A toy robot needs a left arm with a fixed bent elbow and a hand, which the owner turns to any angle and which then stays there while the robot walks. Datum is the shoulder axis and the plane where a spring washer, 12.6 mm across, presses on the arm with 15 N. From there a 9.6 mm plastic journal runs 6 mm outward. On its end sit a shim 14 mm across and a ring of 13, and a 4 mm rod with a 9 mm push nut reaches to 12 mm; all are fitted from outside and then covered by a separate cap. Friction gives about 44 N mm. The leg behind comes within 0.3 mm of the datum plane. The carton allows 25 mm outward. Indoor use, children's hands; 60,000 a year.

To stay where it is put, the arm must be light. It is an ABS injection moulding, hollow and open toward the leg, with walls of about 1.5 mm. At an estimated 11 g, some 32 mm from the axis, it asks 3.5 N mm of the 44 available.

The shoulder is a socket 6 mm long on the journal, with 0.2 mm of play. Its inner end takes the spring washer and its outer end the shim, so both faces rub. Above it a well 15.8 mm across gives room for shim, ring and push nut. A flat in the well's wall sets the angle of the cap.

The upper arm is 32.5 mm between centres and 13.7 thick, and the forearm leaves it at 60 degrees. Forearm and hand stand 2 mm farther out than the shoulder, so they sweep clear of the leg. Two ribs run through the wrist. The whole reaches 17.6 mm outward, inside the carton's 25. The elbow disc and finger creases are decoration. Solid with the roof under it, the disc would be 3 mm thick, and with a smaller core the block above it would have walls of up to 2.9 mm, twice the rest; both would sink as they cool. So both are cored from inside to walls of about 1.7 mm, which leaves 1.1 under the disc's grooves. The wrist's ribs start beyond the disc's core, so they leave no marks on its face.

The model, in build123d:

```python
"""Left arm. Origin on the shoulder's axis, in the inner face."""

import math
from build123d import *

WALL = 1.5
DRAFT = 0.75  # degrees
PIN_DRAFT = 0.55  # on bosses, ribs and core pins
INSIDE_R, ROOT_R = WALL / 2, 0.4  # in the hidden corners between walls, and at the roots of ribs and bosses
PLAY = 0.2
X = Vector(1, 0, 0)
LEG_X = 45.7
HUB_D = 9.6
HUB_END = 17.3
WAVE_WASHER_OD = 12.6  # outer diameter
WELL_X = LEG_X + HUB_END  # the floor of the arm's well, on which the shim lies
ARM_X, ARM_THICK, ARM_R, ARM_LENGTH, ARM_ROOF, ELBOW = 57, 13.7, 14.5, 32.5, 1.8, 60
DISC_D = 17.2
DISC_MOAT = 19.2
DISC_PROUD = 1.2
DISC_RIBS = 8
DISC_PITCH = 2.1
DISC_WALL = 1.7  # round and over the core under the elbow's disc
WELL_D = 15.8
WELL_FLAT = 7.3
CHANNEL_WIDE, CHANNEL_DEEP, WEDGE_BASE, WEDGE_TOP, WEDGE_HIGH = 10.5, 0.6, (9, 12.6), (6, 6), 3.6
HAND_OFFSET = 4  # the forearm's middle runs under the elbow
HAND_OUT = 2  # and stands this far out from the upper arm
WRIST, WRIST_DROP = (0, 21, 25, 6.3), 1.5  # from, to, width, thickness; and how far it lies off the hand's middle
WRIST_RIB, WRIST_RIB_PITCH = 1.1, 8
WRIST_RIB_CLEAR = 16  # across the space under the elbow's disc, from which the ribs are cut away
CUFF = (20.5, 33.5, 33.5, 15.6)
HAND = (32, 55.8, 31, 14)
KNUCKLE_AT, FINGERTIP_THICK, FINGER_WIDE, CREASE, HAND_BLEND = 39.5, 9.5, 10, 0.55, 0.8


def tan(degrees):
    return math.tan(math.radians(degrees))


def polar(radius, degrees, centre=(0, 0)):
    return centre[0] + radius * math.cos(math.radians(degrees)), centre[1] + radius * math.sin(math.radians(degrees))


def bearing(start, end):
    return math.degrees(math.atan2(end[1] - start[1], end[0] - start[0]))


def flank(x=0):
    """An upright plane at x that looks to the robot's left; its coordinates are y and z."""
    return Plane.YZ.offset(x)


def outline(plane, points, radius=0, inset=0):
    with BuildSketch(plane) as sketch:
        Polygon(*points, align=None)
        if inset:
            offset(amount=-inset, kind=Kind.INTERSECTION)
        if radius:
            fillet(sketch.vertices(), radius)
    return sketch.sketch


def oblong(plane, at, wide, high, radius=0):
    corners = [(at[0] + u * wide / 2, at[1] + v * high / 2) for u, v in ((-1, -1), (1, -1), (1, 1), (-1, 1))]
    return outline(plane, corners, radius)


def stadium(plane, start, end, wide):
    with BuildSketch(plane) as sketch:
        with Locations(((start[0] + end[0]) / 2, (start[1] + end[1]) / 2)):
            SlotCenterToCenter(math.dist(start, end), wide, rotation=bearing(start, end))
    return sketch.sketch


def peg(start, way, length, d, draft=0, mode=Mode.ADD):
    """A round boss on the piece in hand, d across at its start; it narrows by the draft."""
    with Locations(Plane(start, z_dir=way)):
        standing = dict(align=(Align.CENTER, Align.CENTER, Align.MIN), mode=mode)
        if draft:
            Cone(d / 2, d / 2 - length * tan(draft), length, **standing)
        else:
            Cylinder(d / 2, length, **standing)


def bore(start, way, depth, d, draft=0, lead=0):
    """A cored hole in the piece in hand, with a lead-in at its mouth."""
    peg(start, way, depth, d, draft, Mode.SUBTRACT)
    if lead:
        peg(start, way, 1.5 * lead, d + 2 * lead, 45, Mode.SUBTRACT)


def edges_in(shape, plane):
    """Those of its edges that lie in that plane."""
    return shape.edges().filter_by(lambda edge: all(abs((edge @ t - plane.origin).dot(plane.z_dir)) < 0.01 for t in (0, 0.5, 1)))


def spare_ribs(room, ribs, rim=None):
    """Takes ribs out of the room in hand, with a radius at their roots; the room's open rim stays sharp."""
    add(ribs, mode=Mode.SUBTRACT)
    fillet(room.edges(Select.NEW) - (edges_in(room, rim) if rim else []), ROOT_R)


def forearm():
    """A plane at the elbow, in the hand's rim: along the forearm, and down across it from its middle."""
    along = Vector(0, *polar(1, -90 - ELBOW))
    return Plane(Vector(HAND_OUT, 0, -ARM_LENGTH) + X.cross(along) * HAND_OFFSET, x_dir=along, z_dir=X)


def wedge(inset=0):
    """The block between the elbow's disc and the shoulder's separate cap; with an inset, its core, which leaves walls of about 1.7."""
    loft([oblong(flank(x), (0, -ARM_LENGTH / 2), size[0] - 1.6 * inset, size[1] - 1.2 * inset)
          for x, size in ((ARM_THICK - CHANNEL_DEEP - inset * ARM_ROOF / WALL - 0.1, WEDGE_BASE), (ARM_THICK + WEDGE_HIGH - inset, WEDGE_TOP))])


def wrist_ribs():
    """Two ribs through the wrist"""
    with BuildPart() as ribs:
        for way in (1, -1):
            rib = oblong(forearm(), (WRIST[1] / 2 + 1, way * WRIST_RIB_PITCH / 2 - WRIST_DROP), WRIST[1], WRIST_RIB)
            extrude(rib, ARM_THICK, taper=-PIN_DRAFT)
    return ribs.part


def arm_body(inset=0):
    """The arm's solid form: upper arm, wrist, cuff and hand; with an inset, the room inside it."""
    roof = inset * ARM_ROOF / WALL
    edge_on = Plane(forearm().origin, x_dir=forearm().x_dir, z_dir=-forearm().y_dir)  # along the forearm, and outward
    with BuildPart() as hand:
        for (start, end, wide, thick), before, after in ((CUFF, inset, inset), (HAND, -inset, inset)):
            extrude(oblong(forearm(), ((start + before + end - after) / 2, 0), end - after - start - before, wide - 2 * inset), thick - inset, taper=2)
        bevel = [(CUFF[0] - 1, CUFF[3] - 5.5 - 1.4 * inset), (CUFF[0] + 5.5 + 1.4 * inset, CUFF[3] + 1), (CUFF[0] - 1, CUFF[3] + 1)]
        slope = [(KNUCKLE_AT, HAND[3] - inset), (HAND[1], FINGERTIP_THICK - inset), (HAND[1], HAND[3] + 1), (KNUCKLE_AT, HAND[3] + 1)]
        for cut in (bevel, slope):
            extrude(outline(edge_on, cut), CUFF[2], both=True, mode=Mode.SUBTRACT)
        middles = [(e, forearm().to_local_coords(e.center())) for e in hand.edges()]
        if inset:
            fillet([e for e, at in middles if at.Z > 1 and not e.is_interior], INSIDE_R)
        else:
            fillet([e for e, at in middles if at.Z > FINGERTIP_THICK - 0.1 and (abs(at.Y) > HAND[2] / 2 - 1 or at.X > HAND[1] - 1)
                    and not CUFF[1] - 1 < at.X < CUFF[1]], HAND_BLEND)
    with BuildPart() as wrist:
        start, end, wide, thick = WRIST
        under = HAND_OUT if inset else 0
        extrude(oblong(forearm().offset(-under), ((start + end + 2 * inset) / 2, -WRIST_DROP), end - start + 2 * inset, wide - 2 * inset), under + thick - inset, taper=2)
        if inset:
            fillet(wrist.edges().group_by(Axis.X)[-1].filter_by(Axis(forearm().origin, forearm().x_dir)), INSIDE_R)
        if inset == WALL:
            spare_ribs(wrist, wrist_ribs())
    with BuildPart() as body:
        extrude(stadium(flank(), (0, 0), (0, -ARM_LENGTH), 2 * (ARM_R - inset)), ARM_THICK - roof, taper=1)
        fillet(body.edges().group_by(Axis.X)[-1], INSIDE_R if inset else 1.5)
        if inset == WALL:
            spare_ribs(body, wrist_ribs(), forearm())
        add(wrist.part)
        add(hand.part)
        wedge(inset)
    return body.part


def crease(start, end):
    """A V-groove between two points of the hand, each given along the forearm, across it and outward."""
    a, b = (forearm().from_local_coords(p) for p in (start, end))
    way = (b - a).normalized()
    square = forearm().x_dir if start[0] == end[0] == KNUCKLE_AT else forearm().y_dir
    section = Plane(a - way * CREASE, x_dir=square - way * way.dot(square), z_dir=way)
    extrude(outline(section, [(1.4 * CREASE, 0), (0, CREASE), (-1.4 * CREASE, 0), (0, -CREASE)]), (b - a).length + 2 * CREASE, mode=Mode.SUBTRACT)


def ribbed_disc(x, z=0):
    peg((x, 0, z), X, CHANNEL_DEEP + DISC_PROUD, DISC_D, 8)
    with BuildSketch(Plane.XZ) as grooves:
        with Locations((x + CHANNEL_DEEP + DISC_PROUD, z)):
            with GridLocations(0, DISC_PITCH, 1, DISC_RIBS):
                Polygon((-0.6, 0), (0.1, -0.85), (0.1, 0.85), align=None)
    extrude(grooves.sketch, DISC_D / 2, both=True, mode=Mode.SUBTRACT)


def well_outline(x, grow=0):
    """The well in the shoulder; a flat at its top clocks the cap."""
    with BuildSketch(flank(x)) as sketch:
        Circle(WELL_D / 2 + grow)
        with Locations((0, WELL_FLAT + grow)):
            Rectangle(WELL_D, WELL_D, align=(Align.CENTER, Align.MIN), mode=Mode.SUBTRACT)
    return sketch.sketch


floor, seat = ARM_THICK - CHANNEL_DEEP, WELL_X - WALL - ARM_X
with BuildPart() as well:
    peg((floor, 0, 0), -X, floor - seat - WALL, WELL_D, PIN_DRAFT)
    fillet(well.edges().sort_by(Axis.X)[0], INSIDE_R)
    split(bisect_by=Plane((floor, 0, WELL_FLAT), z_dir=(tan(PIN_DRAFT), 0, -1)))
with BuildPart() as arm:
    add(arm_body())
    # a sunk channel round the wedge, and the elbow's ribbed disc in it
    with BuildSketch(flank(floor)):
        with Locations((0, -ARM_LENGTH / 2)):
            Rectangle(CHANNEL_WIDE, ARM_LENGTH)
            with GridLocations(0, ARM_LENGTH, 1, 2):
                Circle(DISC_MOAT / 2)
    extrude(amount=CHANNEL_DEEP + WEDGE_HIGH, mode=Mode.SUBTRACT)
    wedge()
    ribbed_disc(floor, -ARM_LENGTH)
    # creases at the knuckles and between the fingers
    half, lean = HAND[2] / 2, tan(2)
    crease((KNUCKLE_AT, -half, HAND[3]), (KNUCKLE_AT, half, HAND[3]))
    for way in (1, -1):
        crease((KNUCKLE_AT, way * half, 0), (KNUCKLE_AT, way * (half - HAND[3] * lean), HAND[3]))
        tip = (HAND[1] - FINGERTIP_THICK * lean, way * FINGER_WIDE / 2, FINGERTIP_THICK + 0.1)
        crease((KNUCKLE_AT + 1.5, way * FINGER_WIDE / 2, HAND[3] - 0.35), tip)
        crease((HAND[1], way * FINGER_WIDE / 2, 0), tip)
    add(arm_body(WALL), mode=Mode.SUBTRACT)
    # under the wrist the elbow's rim ends square, in its full wall
    start, end, wide, _ = WRIST
    relief = oblong(forearm().offset(-HAND_OUT), ((start + end) / 2, wide / 2 - WRIST_DROP), end - start, 4 * WALL)
    extrude(relief, HAND_OUT, taper=2, mode=Mode.SUBTRACT)
    # well for shim, ring and push nut, and under it the socket that turns on the leg's hub
    extrude(well_outline(ARM_THICK - ARM_ROOF, WALL), seat - ARM_THICK + ARM_ROOF, taper=DRAFT)
    fillet(edges_in(arm, flank(ARM_THICK - ARM_ROOF)).sort_by(SortBy.LENGTH)[-1], INSIDE_R)
    add(well.part, mode=Mode.SUBTRACT)
    peg((seat, 0, 0), -X, seat, WAVE_WASHER_OD + 0.4, DRAFT)
    fillet(edges_in(arm, flank(seat)).sort_by_distance((seat, 0, 0))[0], ROOT_R)
    bore((0, 0, 0), X, seat + WALL, HUB_D + PLAY + 2 * (seat + WALL) * tan(PIN_DRAFT), PIN_DRAFT, lead=0.3)
    # the elbow's disc is cored from inside, so that it doesn't sink; first the wrist's ribs are cut away under it, 0.1 into the roof
    bore((0, 0, -ARM_LENGTH), X, ARM_THICK - ARM_ROOF + 0.1, WRIST_RIB_CLEAR, PIN_DRAFT)
    bore((ARM_THICK - ARM_ROOF, 0, -ARM_LENGTH), X, ARM_ROOF + DISC_PROUD - DISC_WALL, DISC_D - 2 * DISC_WALL, PIN_DRAFT)

result = arm.part
```
